A mower's cutting deck is raised by a lever at each side of the frame. Please design the outer cheek of that lever; an inner cheek 36.5 mm away carries the deck's arm.

From the pivot axis, on one straight line:

- at 0, an M16 bolt, tightened to 40 N m, clamps a 22 mm sleeve between the cheeks;
- at 62 mm, an M8 pin takes the actuator;
- at 105 mm, a 22 mm steel cross tube is welded in and joins both sides.

The actuator can push 1,500 N at right angles to this line, of which this cheek takes up to half. The lever swings 46 degrees, slowly, a few times an hour. It lives outdoors among wet grass. Production needs 1,200 a year.

The three axes lie on a line and the force acts in the cheek's own plane, so a flat plate does the job. It is laser cut from 6 mm S235, which welds readily to the tube, and tumbled. Bare, it would rust in wet grass, so the lever is painted once it is welded.

The outline wraps a 21 mm radius round the pivot and a 17 mm radius round the tube. The first covers the whole end of the 22 mm sleeve and the M16 head. The second leaves 5.8 mm of steel round the tube's hole.

Half the actuator's force is 750 N. Between pivot and tube it bends the plate by 750 × 62 × 43 / 105 = 19 N m. At the pin hole the plate is 37 mm wide, and the stress is 14 MPa, so mild steel is ample.

The holes are 16.5 and 8.5 mm for the bolts. The tube's hole is 22.3 mm, so the tube slides through before welding.

The part in OpenSCAD (millimetres):

```openscad
// Lever plate.

$fn = 96;

CLEAR_16 = 16.5;  // hole for screw
FLAT = 6;
PIN_ARM = 62;
TUBE_ARM = 105;
TUBE_D = 22;
PIN_BORE = 8.5;

module disc(d, v) {
    translate([0, v]) circle(d = d);
}

module plate() {
    rotate([90, 0, 0])
        linear_extrude(height = FLAT, center = true)
            difference() {
                hull() {
                    circle(r = 21);
                    translate([0, TUBE_ARM]) circle(r = 17);
                }
                disc(CLEAR_16, 0);
                disc(PIN_BORE, PIN_ARM);
                disc(TUBE_D + 0.3, TUBE_ARM);
            }
}

plate();
```
